A round cloth bellows covers the robot's mast, and its foot must be held down on the deck so that drips stay out. Design what clamps it.

All sizes are diameters about the mast axis. The cloth ends in a flat flange of 334 mm. Its lowest fold measures 286 mm, and the plate on top of the mast 250 mm. Four M5 nuts are fixed under the deck on a 312 mm circle, evenly spaced. The clamp goes on last, from above, with mast top and bellows already in place, and has to come off for service. It sees humidity and the gentle pull of 1.5 kg of cloth. 50 a year.

The flange needs even pressure all round from only four screws, about 245 mm apart along the circle. A flat ring holds the cloth down, laser cut from 3 mm 5052 aluminium and powder coated for the wet air. No tool is needed.

The ring alone doesn't press evenly, and so doesn't keep drips out. The cloth's 15 N, spread over the 980 mm circle, lifts it by less than 0.1 mm midway between screws. But a sealing pressure of only 0.01 MPa on its 22 mm band is 0.22 N/mm, and would bow it up there by about 0.6 mm (0.22 x 245⁴ / (384 x 70 000 x 49.5)). So a bead of non-setting butyl sealant must go between cloth and deck, all along the screw circle. It seals without lasting pressure, and the cloth still peels off for service.

The 290 mm inside diameter passes over the 250 mm mast plate and clears the lowest fold by 2 mm all round, so the ring can stay in one piece. The outside is 334 mm, flush with the cloth. That leaves a band 22 mm wide, with the screw circle at its middle.

Four 5.5 mm holes on the 312 mm circle clear the M5 screws.

CAD program (CadQuery, mm):

```python
"""Foot ring."""

from math import cos, radians, sin
import cadquery as cq

RING = 3
FOOT_RING = (290, 334, 312)
CLEAR = {3: 3.4, 4: 4.5, 5: 5.5, 6: 6.6, 8: 9, 10: 11}


def on_circle(d, count=4, start=45):
    return [(d / 2 * cos(radians(start + 360 * k / count)), d / 2 * sin(radians(start + 360 * k / count))) for k in range(count)]


def make_clamp_ring(inside, outside, circle):
    return (
        cq.Workplane("XY")
        .circle(outside / 2)
        .circle(inside / 2)
        .pushPoints(on_circle(circle))
        .circle(CLEAR[5] / 2)
        .extrude(RING)
    )


result = make_clamp_ring(*FOOT_RING)
```
